This part closes the front and roof of a mains power supply's nose. Hot air leaves through it and the cord plugs into it. 100,000 a year.

Datum: x from the centreline, y back from the front face, z up from the underside; mm.
- Side walls: inner faces at x = ±40.3. Roof top at z = 40.1.
- Left wall: M3 screws enter at y = 14 and 49, z = 34.6.
- Right: M3 thread under the roof at x = 31.8, y = 7.
- Floor, 1 thick: slots 8.6 wide at x = ±20, at the face.
- The rear cover, 1 thick, starts at y = 39.5. Its edge has notches 10 wide and 2.8 deep at x = 0, ±16, ±32; slots behind them, 2.2 long at y = 51, need closing from below.
- Snap-in inlet: opening 27.5 × 20 at x = 15.6, z = 22.9.
- Lamps: 4.5 holes at x = −32.25 and −10.75, z = 32.6.
- Latch arm, z = 13 to 23, passes the face at the right and must stop at x = 33.3.
- Cord push 60 N; air 5 l/s; IP20.

Face and roof are one sheet, so the cord's push runs straight into the roof. I use 1.0 mm galvanised steel, stamped in a progressive die and painted, with the earth contacts masked.

The face is 80.2 mm wide, 0.2 mm clear of each wall. A skirt turned down against the left wall carries two M3 collars. It runs on to y = 54, under the rear cover, to reach the second screw. One countersunk screw holds the right side, and two 8 mm pegs locate the face's lower edge in the floor.

Five fingers, 9.4 mm wide, step down one sheet thickness through the cover's notches and reach y = 53.5, which closes the slots.

The vents are hexagons 3.3 mm across flats at 4.3 mm pitch: 59 % open, with webs as wide as the sheet is thick. They stop short of the inlet, lamps and latch. The latch opening's inner edge, at x = 33.3, is the arm's stop.

The part in FreeCAD (millimetres):

```python
"""Front shell."""

import math
import FreeCAD as App
import Part
from FreeCAD import Vector

W = 82.6
H = 40.1
T, R = 1.0, 1.0                             # sheet, inside radius of its bends
NOSE = 39.5
OUT = W / 2
IN = W / 2 - T
LID = H - T
EDGE = IN - 0.2                             # edge of cover and shell between the walls
BEND = R + T
SHELL_SCREW = (31.8, 7)
SLOT_XS = [16 * i for i in range(-2, 3)]
SLOT_W = 10
FINGER_END = 53.5
JOG_ANGLE = 30
SIDE_Z, SKIRT_Z = 34.6, 30.5                # screws and skirts inside the left wall
SHELL_SIDE_YS = (14, 49)
FACE_PEG_XS, PEG_W = (-20, 20), 8
M3 = 3
COLLAR_H = 1.1
HEAD_D, HEAD_H = 5.5, 0.7                   # undercut countersunk head
SEAT_D = HEAD_D - 2 * HEAD_H
VENT_AF, VENT_PITCH, VENT_TOP, VENT_ROWS, VENT_HALF = 3.3, 4.3, 32.6, 8, 38.2
LAMP_XS = (-32.25, -10.75)
LAMP_HOLE = 4.5
BEZEL_D = 6
INLET_X, INLET_Z, INLET_W, INLET_H = 15.6, 22.9, 27.5, 20  # IEC 60320 C16 panel opening
LEAF_T = 1.0
LEAF_Z = 18
ARM_W = 10
ROOT_Y = 96
WAIST_Y = 83
SET_Y = 79
GUARD_Y = 6
GUARD_OUT = T + LEAF_T
GUARD_Z1 = 24.7
LEAF_SLOPE = GUARD_OUT / (SET_Y - GUARD_Y)  # the latch arm slants outward toward the face
PIVOT_Y, LATCH_SWING = (WAIST_Y + ROOT_Y) / 2, 5.2  # the arm bends, but is taken as a plain hinge; its swing is in degrees
LATCH_STOP = IN - LEAF_T + SET_Y * LEAF_SLOPE - PIVOT_Y * math.tan(math.radians(LATCH_SWING))


def block(x0, x1, y0, y1, z0, z1):
    return Part.makeBox(x1 - x0, y1 - y0, z1 - z0, Vector(x0, y0, z0))


def prism(plane, corners, depth):
    """An outline of (point, radius) corners, extruded from the plane."""
    arcs = []
    for i, (p, r) in enumerate(corners):
        if r == 0:
            arcs.append((p, p, p))
            continue
        a = (corners[i - 1][0] - p).normalize()
        b = (corners[(i + 1) % len(corners)][0] - p).normalize()
        half = a.getAngle(b) / 2
        reach = r / math.tan(half)
        middle = (a + b).normalize() * (r / math.sin(half) - r)
        arcs.append((p + a * reach, p + middle, p + b * reach))
    edges = []
    for i, (start, middle, end) in enumerate(arcs):
        if corners[i][1] > 0:
            edges.append(Part.Arc(start, middle, end).toShape())
        edges.append(Part.LineSegment(end, arcs[(i + 1) % len(arcs)][0]).toShape())
    solid = Part.Face(Part.Wire(edges)).extrude(Vector(0, 0, depth))
    solid.Placement = plane
    return solid


def panel(plane, u0, u1, v0, v1, depth, r=0.45):
    """A rounded rectangle, extruded from the plane."""
    corners = [(u0, v0), (u1, v0), (u1, v1), (u0, v1)]
    return prism(plane, [(Vector(u, v, 0), r) for u, v in corners], depth)


def folded(plane, path, length, t=T, r=R):
    """Sheet that is folded along a middle line."""
    points = [Vector(u, v, 0) for u, v in path]
    normals = [Vector(0, 0, 1).cross(b - a).normalize() for a, b in zip(points, points[1:])]
    pairs = list(zip([normals[0], *normals], [*normals, normals[-1]]))
    left, right = [], []
    for side, corners in ((1, left), (-1, right)):
        for i, (p, (a, b)) in enumerate(zip(points, pairs)):
            if i in (0, len(points) - 1):
                radius = 0
            else:
                radius = r if side * a.cross(b).z > 0 else r + t
            corners.append((p + (a + b) * (side * t / 2 / (1 + a.dot(b))), radius))
    return prism(plane, left + right[::-1], length)


def across(y):
    """Sketch in x and z, extruded toward the front."""
    return App.Placement(Vector(0, y, 0), App.Rotation(Vector(1, 0, 0), 90))


def along(x):
    """Sketch in y and z, extruded toward the right."""
    return App.Placement(Vector(x, 0, 0), App.Rotation(Vector(1, 1, 1), 120))


def skirt(body, side, x, y0, y1, z):
    """The roof's edge at x, turned down to z."""
    root = x - side * BEND
    body = body.cut(block(*sorted((root, side * OUT)), y0, y1, LID, H))
    return body.fuse(
        folded(across(y1), [(root - side, H - T / 2), (x - side * T / 2, H - T / 2), (x - side * T / 2, z)], y1 - y0)
    )


JOG_RUN = T / math.tan(math.radians(JOG_ANGLE))


def vents():
    """Hexagons, clipped round the lamps, the inlet and the latch."""
    centres = []
    for row in range(VENT_ROWS):
        count = 18 + row % 2
        z = VENT_TOP - row * VENT_PITCH * math.sin(math.radians(60))
        centres += [((i - (count - 1) / 2) * VENT_PITCH, z) for i in range(count)]
    radius = VENT_AF / 2 / math.cos(math.radians(30))
    angles = [math.radians(30 + 60 * (i % 6)) for i in range(7)]

    def keepout(x, z, width, height):
        return block(x - width / 2, x + width / 2, -T, 2 * T, z - height / 2, z + height / 2)

    field = keepout(0, 0, 2 * VENT_HALF, 2 * H)
    keepouts = [keepout(x, VENT_TOP, BEZEL_D + 1, BEZEL_D + 1) for x in LAMP_XS]
    keepouts.append(keepout(INLET_X, INLET_Z, INLET_W + 3 * T, INLET_H + 3 * T))
    keepouts.append(keepout(OUT, LEAF_Z + 2, 2 * (OUT - INLET_X), 20))
    holes = []
    for x, z in centres:
        outline = Part.makePolygon([Vector(x + radius * math.cos(a), 0, z + radius * math.sin(a)) for a in angles])
        hole = Part.Face(outline).extrude(Vector(0, T, 0)).common(field)
        for box in keepouts:
            hole = hole.cut(box)
        holes += hole.Solids
    return Part.makeCompound([hole for hole in holes if hole.Volume > 3.4 * T])  # slivers are too small to punch


top, jog = H - T / 2, NOSE + 0.7
shell = folded(along(-EDGE), [(T / 2, T), (T / 2, top), (NOSE, top)], 2 * EDGE)
shell = skirt(shell, -1, -IN, BEND + 0.5, NOSE, SKIRT_Z)
shell = shell.fuse(panel(along(-IN), NOSE - 5, SHELL_SIDE_YS[1] + 5, SKIRT_Z, LID - 1.5, T))  # carries the second screw's collar
for side in (-1, 1):
    corner = sorted((side * (IN - BEND), side * OUT))
    shell = shell.cut(block(*corner, 0, BEND + 0.5, H - BEND - 0.5, H))
    shell = shell.cut(block(*sorted((side * (IN - R), side * OUT)), 0, T, T, BEND))
for x in SLOT_XS:  # fingers that dive under the cover and back its slots
    shell = shell.fuse(
        folded(
            along(x - SLOT_W / 2 + 0.3),
            [(NOSE - 1, top), (jog, top), (jog + JOG_RUN, top - T), (FINGER_END, top - T)],
            SLOT_W - 0.6,
        )
    )
for x in FACE_PEG_XS:
    shell = shell.fuse(block(x - PEG_W / 2, x + PEG_W / 2, 0, T, 0, T))
shell = shell.removeSplitter()

shell = shell.cut(vents())
shell = shell.cut(
    panel(across(T), INLET_X - INLET_W / 2, INLET_X + INLET_W / 2, INLET_Z - INLET_H / 2, INLET_Z + INLET_H / 2, T, 1)
)
shell = shell.cut(panel(across(T), LATCH_STOP, W, LEAF_Z - ARM_W / 2 - 1, GUARD_Z1 + 2, T, 0.5))
for x in LAMP_XS:
    shell = shell.cut(Part.makeCylinder(LAMP_HOLE / 2, T, Vector(x, 0, VENT_TOP), Vector(0, 1, 0)))
shell = shell.cut(Part.makeCylinder(SEAT_D / 2, T, Vector(*SHELL_SCREW, LID)))
shell = shell.cut(Part.makeCone(SEAT_D / 2, HEAD_D / 2, HEAD_H, Vector(*SHELL_SCREW, H - HEAD_H)))

# extruded M3 holes
for y in SHELL_SIDE_YS:
    centre = Vector(-IN, y, SIDE_Z)
    shell = shell.fuse(Part.makeCylinder((M3 + T) / 2, T + COLLAR_H, centre, Vector(1, 0, 0)))
    shell = shell.cut(Part.makeCylinder(M3 / 2, T + COLLAR_H, centre, Vector(1, 0, 0)))

result = shell.removeSplitter()
Part.show(result)
```
